Seal for an electrical box on a workshop robot, to IP64.

- The box's rim is 450 × 180 mm outside, with 12 mm corners on its covers. The wall is about 6 mm wide, with blocks behind it at the screws.
- Two flat cover plates close it, meeting 90 mm to one side of the middle with a 0.4 mm gap. A bar 15.5 mm wide lies under this joint, flush with the rim.
- Ten M5 screws, measured from the middle: 214, 104 and 76 mm to the side of the joint, 67 and 214 mm to the other, each at ±79 mm across.
- A steel ring round each screw, 8 mm outside, holds the plates 2 mm off the rim.
- Connectors and cables need the space inside the rim. One plate is often removed while the other stays.
- Yearly need: 1,500.

The steel rings fix the gap at 2 mm, so the free choice is how much the seal is squeezed. Closed-cell foam 3 mm thick is pressed by a third, enough to follow a milled rim and thin plates without bowing them.

It is one piece cut on a steel-rule die, because a seal in two pieces would leave a joint just where the plates meet. A 20 mm strip crosses there, over the bar, and seals both plates, so either can come off alone.

The frame is 18 to 19 mm wide. That surrounds the 8 mm ring holes with at least 4 mm of foam inside and 6.6 mm outside, where it lies on the wall. Inside, the blocks reach only 1.7 mm past the holes, so no more than that is squeezed against water that creeps in past a screw. The two windows, 107 and 287 mm long and 142 mm high, leave connectors and cables free.

The model, in OpenSCAD:

```openscad
// Box gasket.

$fn = 96;

BOX_SIZE = [450, 180, 110];
BOX_SPLIT = -90;
GASKET_T = 3;
LID_SPACER = [5.3, 8, 2];  // the spacers let the lid squeeze the foam by a third
LID_SCREW_U = [-214, BOX_SPLIT - 14, BOX_SPLIT + 14, 67, 214];
LID_SCREW_V = 79;
LID_SCREWS = [for (u = LID_SCREW_U, side = [-1, 1]) [u, side * LID_SCREW_V]];

eps = 0.01;


// Round holes, as a cutter for a sketch.
module drill(points, d) {
    for (p = points)
        translate(p) circle(d = d);
}


module rounded_rectangle(width, height, r) {
    offset(r = r)
        square([width - 2 * r, height - 2 * r], center = true);
}


linear_extrude(GASKET_T)
    difference() {
        rounded_rectangle(BOX_SIZE[0], BOX_SIZE[1], 12);
        drill(LID_SCREWS, LID_SPACER[1]);
        for (u = [[-207, BOX_SPLIT - 10], [BOX_SPLIT + 10, 207]])
            translate([(u[0] + u[1]) / 2, 0])
                rounded_rectangle(u[1] - u[0], 142, 6);
    }
```
